This is the base of a small solar toy car that a child assembles; everything else mounts on it. Datum: middle of the deck's top, x along the car, y across, z up.

- Two 2 mm steel axles turn directly in it, at x -40 and +45, z -4.4. Wheel hubs leave 81 mm between them.
- A motor can, 24.4 mm diameter, lies on the deck at x -40, y -23.3 to -11.3. A strap presses it down with about 20 N.
- Four 2.3 x 6 tapping screws hold the strap, at x -55 and -25, y -20 and -15.
- Motor and axle centres must stay 16.3 to 16.8 mm apart.
- A 27.7 mm gear turns on the first axle at y -0.5 to 2. Its 5 mm hub needs an end stop at y -4.
- Other kits need 1.8 mm holes at 5 mm pitch, and a choice of axle positions at 5 mm pitch.
- If it is moulded, two side slides at most; 200,000 a year.

The hard demand is the gear distance: 20 N on a flat deck could bend it into the mesh. I put a 5 mm wide channel under the motor that rests on the axle through two 3 mm bearings. With 2.25 mm holes, the centres stay between 16.475 and 16.725 mm. The channel ends at y -4 and so stops the gear's hub.

ABS, injection moulded, is stiff and takes tapping screws. The deck is 2 mm thick. Two 5 mm rails hang below it, each with 19 cross holes formed by one slide. Funnels inside the near rail catch the axles' tips.

Bosses 4 mm deep under the strap's feet give the screws about two diameters of thread, and a rib joins them through the channel. Two 0.8 mm chocks stop the can rolling away during assembly. An 8 mm slot lets the gear through. The plate is 80 mm wide, which leaves 0.5 mm at each hub. Bosses and rib block four of the 19 axle positions.

The model, in FreeCAD:

```python
"""Chassis plate."""

import FreeCAD as App
import Part
from FreeCAD import Vector
import math

SIDES = (-1, 1)
Z = Vector(0, 0, 1)
OUTWARD = {-1: App.Rotation(Vector(1, 0, 0), 90), 1: App.Rotation(Vector(1, 0, 0), -90)}  # z toward the near and the far side
DRAFT = 1
LEAST_DRAFT = 0.65  # on ribs, flutes and holes
PLATE_L = 120
PLATE_W = 80
PLATE_H = 6.5  # over rails and corner blocks
PLATE_CORNER_R = 2
DECK_T = 2
DECK_W = 60  # between the side slots
DECK_EDGE_R = 0.5
GRID = 5  # pitch; one more hole stands in the middle of each square
GRID_HOLE_D = 1.8  # pilot of a 2.3 tapping screw
GRID_LEAD_IN = 0.15
RAIL_W = 5
RAIL_HOLE_D = GRID_HOLE_D
RAIL_HOLES = 20
CROSS_HOLE_D = 2.25  # running fit of a 2 mm model axle
CROSS_HOLES = 19
AXLE_DROP = 4.4  # cross holes below the deck's top; the gear centres are 16.5 standing and 16.7 lifted, and the tips bottom at 16.25
FUNNEL = 0.9  # leads each axle's tip into the near rail from inside
TONGUE_L = 20  # the deck reaches out to the rails in the middle
TONGUE_RIB_W, TONGUE_RIB_H = 3, 1.3  # ties the tongue to the rail from below
SCREW_BOSS_D, SCREW_BOSS_H, SCREW_BOSS_WEB = 4.6, 4, 2  # under the strap's four holes, for two diameters of thread
BED_W, BED_END_Y, BED_BEARING_L, BED_RIB_T = 5, -19, 3, 1.5
CHOCK_FROM, CHOCK_TO, CHOCK_L, CHOCK_H, CHOCK_PLAY = 3, 5.5, 5, 0.8, 0.1  # a pair on the deck cradles the can
SIDE_SLOT_END = 49
BLOCK = 10
BLOCK_BEVEL = 2.6
SOCKET_D = 7.7
SOCKET_FLUTES = 12
SOCKET_CLEAR_D = 6.7
SOCKET_RIB_R = 0.9
GEAR_SLOT_W = 8
GEAR_SLOT_FROM = 6.5  # its round end, from the middle
WINDOW_END = 55.5  # outer end of both windows on the centre line
WINDOW_W = 10.5
GEAR_WINDOW_L = 6.5  # the gear slot's wider end
PANEL_WINDOW_L = 16  # its inner end lies under the panel
KEYHOLE_D = 5.2
KEYHOLE_Y = -11
KEYHOLE_ARM_W = 1
KEYHOLE_ARMS = ((0, -3 * GRID), (-GRID / 2, -1.5 * GRID), (GRID / 2, -1.5 * GRID))  # each ends in a grid hole
LEAD_IN = 0.3
DRIVEN_X = -8 * GRID
FREE_X = 9 * GRID
STRAP_HOLE_SPAN = 6 * GRID
STRAP_Y = -3.5 * GRID
MOTOR_D = 24.4


def mirrored(x, y):
    return [(sx * x, sy * y) for sx in SIDES for sy in SIDES]


def row(count):
    """Centred positions at the grid's pitch."""
    return [(i - (count - 1) / 2) * GRID for i in range(count)]


def slope(height, angle):
    return height * math.tan(math.radians(angle))


def rectangle(x, y, length, width, radius=0):
    """Corners of a centred rectangle."""
    return [(x + sx * length / 2, y + sy * width / 2, radius) for sx, sy in ((-1, -1), (1, -1), (1, 1), (-1, 1))]


def outline(corners, z, inset=0):
    """Closed wire round counterclockwise corners (x, y, radius), moved inward by the inset."""
    points = [Vector(x, y, z) for x, y, _ in corners]
    bends = []
    for i, point in enumerate(points):
        before = (point - points[i - 1]).normalize()
        after = (points[(i + 1) % len(points)] - point).normalize()
        inward = Vector(-before.y - after.y, before.x + after.x, 0)
        corner = point + inward * (inset / (1 + before.dot(after)))
        radius = corners[i][2]
        if radius:
            radius -= inset
            half = before.getAngle(after) / 2
            reach = radius * math.tan(half)
            middle = corner + (after - before).normalize() * (radius / math.cos(half) - radius)
            bends.append((corner - before * reach, middle, corner + after * reach))
        else:
            bends.append((corner, None, corner))
    edges = []
    for i, (start, middle, end) in enumerate(bends):
        edges.append(Part.LineSegment(bends[i - 1][2], start).toShape())
        if middle is not None:
            edges.append(Part.Arc(start, middle, end).toShape())
    return Part.Wire(edges)


def drafted(corners, height):
    """Solid that hangs under the deck and narrows downward."""
    top = outline(corners, -DECK_T)
    bottom = outline(corners, -DECK_T - height, slope(height, DRAFT))
    return Part.makeLoft([top, bottom], True, True)


def countersunk(radius, sink_radius, depth, angle):
    """Tool for a countersunk hole, down from the origin."""
    sink = (sink_radius - radius) / math.tan(math.radians(angle / 2))
    profile = Part.makePolygon([Vector(0, 0, 0), Vector(sink_radius, 0, 0), Vector(radius, 0, -sink),
                                Vector(radius, 0, -depth), Vector(0, 0, -depth), Vector(0, 0, 0)])
    return Part.Face(profile).revolve(Vector(0, 0, 0), Z, 360)


def grid_holes():
    """The centred grid, less the holes that slots, sockets and the motor's bed leave no room for."""
    step, holes = GRID / 2, []
    columns, rows = round(PLATE_L / GRID) - 1, round(DECK_W / GRID) + 1
    for i in range(-columns, columns + 1):
        for j in range(-rows, rows + 1):
            x, y = i * step, j * step
            on_deck = abs(y) < DECK_W / 2 or abs(x) < TONGUE_L / 2
            in_slot = abs(y) <= GRID and -WINDOW_END < x < -GEAR_SLOT_FROM or (x, y) == (-GRID, 0)
            in_window = abs(y) <= GRID and WINDOW_END - PANEL_WINDOW_L - step < x < WINDOW_END
            in_keyhole = abs(x) <= step and abs(y - KEYHOLE_Y) < KEYHOLE_D / 2
            on_bed = abs(x - DRIVEN_X) < BED_W and BED_END_Y < y < 0
            on_chock = abs(x - DRIVEN_X) < CHOCK_TO and abs(y - STRAP_Y) <= CHOCK_L / 2
            on_rib = abs(x - DRIVEN_X) < STRAP_HOLE_SPAN / 2 and y == STRAP_Y
            if (i + j) % 2 == 0 and on_deck and not (in_slot or in_window or in_keyhole or on_bed or on_chock or on_rib):
                holes.append((x, y))
    return holes


def screw_places():
    return [(DRIVEN_X + x, STRAP_Y + y) for x, y in mirrored(STRAP_HOLE_SPAN / 2, GRID / 2)]


def axle_funnels():
    """Lead-ins in the near rail's inner face; they are open below, so that the mould's core can form them."""
    r = CROSS_HOLE_D / 2
    profile = Part.makePolygon([Vector(0, 0, 0), Vector(r + FUNNEL, 0, 0), Vector(r, -FUNNEL, 0),
                                Vector(0, -FUNNEL, 0), Vector(0, 0, 0)])
    upper = Part.Face(profile).revolve(Vector(0, 0, 0), Vector(0, -1, 0), 180)
    profile = Part.makePolygon([Vector(-r - FUNNEL, 0, 0), Vector(r + FUNNEL, 0, 0), Vector(r, -FUNNEL, 0),
                                Vector(-r, -FUNNEL, 0), Vector(-r - FUNNEL, 0, 0)])
    lower = Part.Face(profile).extrude(Vector(0, 0, AXLE_DROP - PLATE_H))
    funnel = upper.fuse(lower).removeSplitter()
    return [funnel.translated(Vector(x, RAIL_W - PLATE_W / 2, -AXLE_DROP)) for x in (DRIVEN_X, FREE_X)]


x, y = PLATE_L / 2, PLATE_W / 2
rail_y, rail_h = y - RAIL_W, PLATE_H - DECK_T
shoulder, bed_l = x - BLOCK + BLOCK_BEVEL, -GEAR_SLOT_W / 2 - BED_END_Y

# deck, with its slots and rounded edges
quarter = [(x, y, PLATE_CORNER_R)]
for px, py in ((shoulder, y), (SIDE_SLOT_END, rail_y + 1), (SIDE_SLOT_END, DECK_W / 2),
               (TONGUE_L / 2, DECK_W / 2), (TONGUE_L / 2, rail_y)):
    quarter.append((px, py, 1.5 * DECK_EDGE_R))
half = quarter + [(-px, py, r) for px, py, r in reversed(quarter)]
corners = half + [(-px, -py, r) for px, py, r in half]
deck = Part.Face(outline(corners, -DECK_T)).extrude(Vector(0, 0, DECK_T))

slot_r = GEAR_SLOT_W / 2
slot_x, slot_end = -GEAR_SLOT_FROM - slot_r, GEAR_WINDOW_L / 2 - WINDOW_END
round_end = Part.Arc(Vector(slot_x, -slot_r, -DECK_T), Vector(-GEAR_SLOT_FROM, 0, -DECK_T),
                     Vector(slot_x, slot_r, -DECK_T)).toShape()
sides = Part.makePolygon([Vector(slot_x, slot_r, -DECK_T), Vector(slot_end, slot_r, -DECK_T),
                          Vector(slot_end, -slot_r, -DECK_T), Vector(slot_x, -slot_r, -DECK_T)])
openings = [Part.Face(Part.Wire([round_end] + sides.Edges)).extrude(Vector(0, 0, DECK_T))]
for side, length in ((-1, GEAR_WINDOW_L), (1, PANEL_WINDOW_L)):
    window = outline(rectangle(side * (WINDOW_END - length / 2), 0, length, WINDOW_W, DECK_EDGE_R), -DECK_T)
    openings.append(Part.Face(window).extrude(Vector(0, 0, DECK_T)))
deck = deck.cut(openings).removeSplitter()
deck = deck.makeFillet(DECK_EDGE_R, [e for e in deck.Edges if e.CenterOfMass.z > -0.01])

# corner blocks and side rails hang under it
quarter = [(x - BLOCK, rail_y, 0), (x - BLOCK, y - BLOCK + BLOCK_BEVEL, 0), (shoulder, y - BLOCK, 0),
           (x - BLOCK_BEVEL, y - BLOCK, 0), (x, y - BLOCK + BLOCK_BEVEL, 0), (x, y, PLATE_CORNER_R)]
half = quarter + [(-px, py, r) for px, py, r in reversed(quarter)]
hanging = [drafted([(side * px, side * py, r) for px, py, r in half], rail_h) for side in SIDES]
tongue_rib_l = TONGUE_L - 4 * DECK_EDGE_R
for side in SIDES:
    corner = Vector(-tongue_rib_l / 2, side * rail_y - TONGUE_RIB_W / 2, -DECK_T - TONGUE_RIB_H)
    hanging.append(Part.makeBox(tongue_rib_l, TONGUE_RIB_W, TONGUE_RIB_H, corner))

# a pair of bosses under each foot of the strap takes the screws' threads; a rib joins them through the motor's bed
for px, py in screw_places():
    boss = Part.makeCone(SCREW_BOSS_D / 2 - slope(SCREW_BOSS_H, DRAFT), SCREW_BOSS_D / 2, SCREW_BOSS_H)
    boss.rotate(Vector(0, 0, 0), Z, 90 if py < STRAP_Y else -90)  # seam inside the web
    boss.translate(Vector(px, py, -DECK_T - SCREW_BOSS_H))
    hanging.append(boss)
for side in SIDES:
    hanging.append(drafted(rectangle(DRIVEN_X + side * STRAP_HOLE_SPAN / 2, STRAP_Y, SCREW_BOSS_WEB, GRID), SCREW_BOSS_H))
hanging.append(drafted(rectangle(DRIVEN_X, STRAP_Y, STRAP_HOLE_SPAN, BED_RIB_T), SCREW_BOSS_H))
hanging.append(drafted(rectangle(DRIVEN_X, BED_END_Y + bed_l / 2, BED_W, bed_l), SCREW_BOSS_H))
under = hanging[0].multiFuse(hanging[1:])

# the bed's groove is in line with the cross holes, and is relieved between its two bearings
r = CROSS_HOLE_D / 2
left, right = DRIVEN_X - r, DRIVEN_X + r
arch = Part.Arc(Vector(left, BED_END_Y, -AXLE_DROP), Vector(DRIVEN_X, BED_END_Y, r - AXLE_DROP),
                Vector(right, BED_END_Y, -AXLE_DROP)).toShape()
sides = Part.makePolygon([Vector(right, BED_END_Y, -AXLE_DROP), Vector(right, BED_END_Y, -AXLE_DROP - SCREW_BOSS_H),
                          Vector(left, BED_END_Y, -AXLE_DROP - SCREW_BOSS_H), Vector(left, BED_END_Y, -AXLE_DROP)])
groove = Part.Face(Part.Wire([arch] + sides.Edges)).extrude(Vector(0, bed_l, 0))
relief = Part.makeBox(CROSS_HOLE_D, bed_l - 2 * BED_BEARING_L, SCREW_BOSS_H,
                      Vector(left, BED_END_Y + BED_BEARING_L, -DECK_T - SCREW_BOSS_H))
under = under.cut([groove, relief]).removeSplitter()

# two chocks keep the can from rolling off it
can = Part.makeCylinder(MOTOR_D / 2 + CHOCK_PLAY, CHOCK_L,
                        Vector(DRIVEN_X, STRAP_Y - CHOCK_L / 2, MOTOR_D / 2), Vector(0, 1, 0))
chocks = []
for side in SIDES:
    chock_x = DRIVEN_X + side * (CHOCK_FROM + CHOCK_TO) / 2
    chock = Part.makeBox(CHOCK_TO - CHOCK_FROM, CHOCK_L, CHOCK_H,
                         Vector(chock_x - (CHOCK_TO - CHOCK_FROM) / 2, STRAP_Y - CHOCK_L / 2, 0))
    chocks.append(chock.cut(can))
plate = deck.multiFuse(under.Solids + chocks)

screw_hole = Part.makeCone(GRID_HOLE_D / 2 + slope(SCREW_BOSS_H, LEAST_DRAFT), GRID_HOLE_D / 2, SCREW_BOSS_H)
plate = plate.cut([screw_hole.translated(Vector(px, py, -DECK_T - SCREW_BOSS_H)) for px, py in screw_places()])

# fluted sockets, opening downward with their draft
draft = slope(PLATE_H, LEAST_DRAFT)
rib = Part.makeCone(SOCKET_RIB_R, SOCKET_RIB_R + draft, PLATE_H, Vector(SOCKET_CLEAR_D / 2 + SOCKET_RIB_R, 0, 0))
socket = Part.makeCone(SOCKET_D / 2, SOCKET_D / 2 - draft, PLATE_H)
socket = socket.cut([rib.rotated(Vector(0, 0, 0), Z, i * 360 / SOCKET_FLUTES) for i in range(SOCKET_FLUTES)])
plate = plate.cut([socket.translated(Vector(px, py, -PLATE_H)) for px, py in mirrored(x - BLOCK / 2, y - BLOCK / 2)])

# three-armed opening beside the middle
keyhole = [Part.makeCylinder(KEYHOLE_D / 2, DECK_T, Vector(0, 0, -DECK_T)).rotated(Vector(0, 0, 0), Z, -90)]
for px, py in KEYHOLE_ARMS:
    arm = Part.makeBox(math.hypot(px, py - KEYHOLE_Y), KEYHOLE_ARM_W, DECK_T, Vector(0, -KEYHOLE_ARM_W / 2, -DECK_T))
    keyhole.append(arm.rotated(Vector(0, 0, 0), Z, math.degrees(math.atan2(py - KEYHOLE_Y, px))))
plate = plate.cut([s.translated(Vector(0, KEYHOLE_Y, 0)) for s in keyhole])

hole = countersunk(GRID_HOLE_D / 2, GRID_HOLE_D / 2 + GRID_LEAD_IN, DECK_T, 82)
holes = []
for px, py in grid_holes():
    toward_keyhole = math.degrees(math.atan2(KEYHOLE_Y - py, -px))  # the seams lie where the arms break in
    holes.append(hole.rotated(Vector(0, 0, 0), Z, toward_keyhole).translated(Vector(px, py, 0)))
plate = plate.cut(holes)

hole = Part.makeCone(RAIL_HOLE_D / 2 + slope(rail_h, LEAST_DRAFT), RAIL_HOLE_D / 2, rail_h)
plate = plate.cut([hole.translated(Vector(px, side * (PLATE_W - RAIL_W) / 2, -PLATE_H))
                   for px in row(RAIL_HOLES) for side in SIDES])

hole = countersunk(CROSS_HOLE_D / 2, CROSS_HOLE_D / 2 + LEAD_IN, RAIL_W, 90)
plate = plate.cut([hole.transformed(App.Placement(Vector(px, side * y, -AXLE_DROP), OUTWARD[side]).toMatrix())
                   for side in SIDES for px in row(CROSS_HOLES)])
plate = plate.cut(axle_funnels())

result = plate
Part.show(result)
```
